Design the long level bar that borders a machine guard's side wall. The same piece serves at the floor, at the top, and once more as a floor tie between two inner posts, without a pane. That makes 18 a year.

It fits between two posts whose facing sides are 1,710 mm apart. The posts are 30 mm square, with slots that take M6 button heads, and key holes behind them. The wall's clear panes are 6 mm thick and enter the bar along one side only; the heaviest weighs about 10 kg and stands on it. At the top, a 30 mm upright meets that same side 855 mm from either end. Its M6 screw has its head in this bar and is tightened from the far side.

At the floor the bar is anchored down, and a pane must still stand flat over the fixings. The outside should be easy to wipe.

Extruded 30 mm guard profile, cut to 1,710 mm, gives the slot and the screw core without machining. One slot is open, 6.6 mm wide and 9 mm deep for the 6 mm pane. The other three faces have no slot. Only the one opposite the slot has holes, three small ones, so the outside wipes clean.

The 5 mm core is tapped M6, 20 mm deep, at both ends. Screws go in first, and their heads then slide along the posts' slots. A 5.5 mm hole at mid-length lets a key through to the upright's screw. Since it lies in the middle, the bar has no wrong end.

Two 7 mm anchor holes lie 60 mm from the ends. From the slot side they are opened to 11 mm, 12 mm deep. That leaves 3 mm under the slot's floor, so the anchor needs a countersunk head, at most 10.5 mm wide. This sinks below the floor, and the pane stands over it. An M6 cap head, 6 mm high, would stand nearly 3 mm proud and lift the pane.

After sawing, only drilling, tapping and painting remain.

The part in build123d (millimetres):

```python
"""Side edge rail."""

from functools import cache
from build123d import *

def grid(xs, ys, zs):
    return [(x, y, z) for x in xs for y in ys for z in zs]


def both(v):
    return -v, v


UP = (0, 0, 1)
DOWN = (0, 0, -1)
RIGHT = (1, 0, 0)
LEFT = (-1, 0, 0)
BACK = (0, 1, 0)
ANCHOR_IN = 60
BAR, SLOT_WIDE, SLOT_LIP, SLOT_DEEP, CORE_BORE, CORE_TAP, KEY_HOLE = 30, 6.6, 2.2, 9, 5, 20, 5.5
BARREL_D = 9
BARREL_IN = 18
FRONT_Y = 15
REAR_Y = 1755
MULLION_Y = 885
PIVOT_BUSH = (6, 8, 11)
STOP_BOX_NECK = 8
STOP_BOX_SCREWS = both(32)
EDGE = (0,)


def facing(point, way):
    return Plane(origin=point, z_dir=way).location


def pegs(points, way, d, length, mode=Mode.ADD):
    with Locations(*[facing(p, way) for p in points]):
        Cylinder(d / 2, length, align=(Align.CENTER, Align.CENTER, Align.MIN), mode=mode)


def drill(points, way, d, depth):
    pegs(points, way, d, depth, Mode.SUBTRACT)


def drill_to_point(points, way, d, depth):
    """Shallow blind holes that end in the drill's cone."""
    drill(points, way, d, depth)
    with Locations(*[facing(Vector(p) + Vector(way) * depth, way) for p in points]):
        Cone(d / 2, 0, 0.3 * d, align=(Align.CENTER, Align.CENTER, Align.MIN), mode=Mode.SUBTRACT)


def polygon(outline, plane=Plane.XY, radius=0):
    with BuildSketch(plane) as sketch:
        with BuildLine():
            Polyline(*outline, close=True)
        make_face()
        if radius:
            fillet(sketch.vertices(), radius)
    return sketch.sketch


def rectangle(xs, ys):
    return [(xs[0], ys[0]), (xs[1], ys[0]), (xs[1], ys[1]), (xs[0], ys[1])]


@cache
def profile_section(slots):
    h, floor = BAR / 2, BAR / 2 - SLOT_DEEP
    chamber = [(floor, -4), (h - 4.5, -8.2), (h - SLOT_LIP, -8.2), (h - SLOT_LIP, 8.2), (h - 4.5, 8.2), (floor, 4)]
    with BuildSketch() as sketch:
        Rectangle(BAR, BAR)
        chamfer(sketch.vertices(), 1)
        Circle(CORE_BORE / 2, mode=Mode.SUBTRACT)
        with GridLocations(23.6, 23.6, 2, 2):
            Rectangle(3, 3, mode=Mode.SUBTRACT)
        for angle in range(0, 360, 90):
            add(polygon(chamber), rotation=angle, mode=Mode.SUBTRACT)
            if angle in slots:
                add(polygon(rectangle((h - 3, h), both(SLOT_WIDE / 2))), rotation=angle, mode=Mode.SUBTRACT)
    return sketch.sketch


def guard_bar(length, slots, ends=2, keys=(), cross_keys=(), pivots=(), quick=None, anchored=False, stop_box_at=None):
    """Along Z, tapped M6 at so many ends, or cross drilled for a quick connector; the key holes reach the screws of the bars that meet it."""
    with BuildPart() as p:
        extrude(profile_section(slots), length)
        for end, (z, way) in enumerate(((0, UP), (length, DOWN))[:ends]):
            if end == quick:
                drill([(0, -BAR / 2, z + way[2] * BARREL_IN)], BACK, BARREL_D, BAR)
            else:
                drill([(0, 0, z)], way, 6, CORE_TAP)
        for z in keys:
            drill([(-BAR / 2, 0, z)], RIGHT, KEY_HOLE, BAR)
        for z in cross_keys:
            drill([(0, -BAR / 2, z)], BACK, KEY_HOLE, BAR)
        for z in pivots:
            drill([(BAR / 2, 0, z)], LEFT, PIVOT_BUSH[1], BAR)
        if stop_box_at:
            drill(grid([0], [-BAR / 2], [stop_box_at + z for z in STOP_BOX_SCREWS]), BACK, KEY_HOLE, BAR)
            drill([(0, -BAR / 2, stop_box_at)], BACK, STOP_BOX_NECK + 0.5, BAR)
        if anchored:
            anchors = grid([BAR / 2], [0], (ANCHOR_IN, length - ANCHOR_IN))
            drill(anchors, LEFT, 7, BAR)
            drill_to_point(anchors, LEFT, 11, SLOT_DEEP + 3)
    return p.part


def clear(a, b):
    """The opening between two bars."""
    return abs(b - a) - BAR


@cache
def make_side_edge_rail():
    return guard_bar(clear(FRONT_Y, REAR_Y), EDGE, keys=[MULLION_Y - BAR], anchored=True)


result = make_side_edge_rail()
```
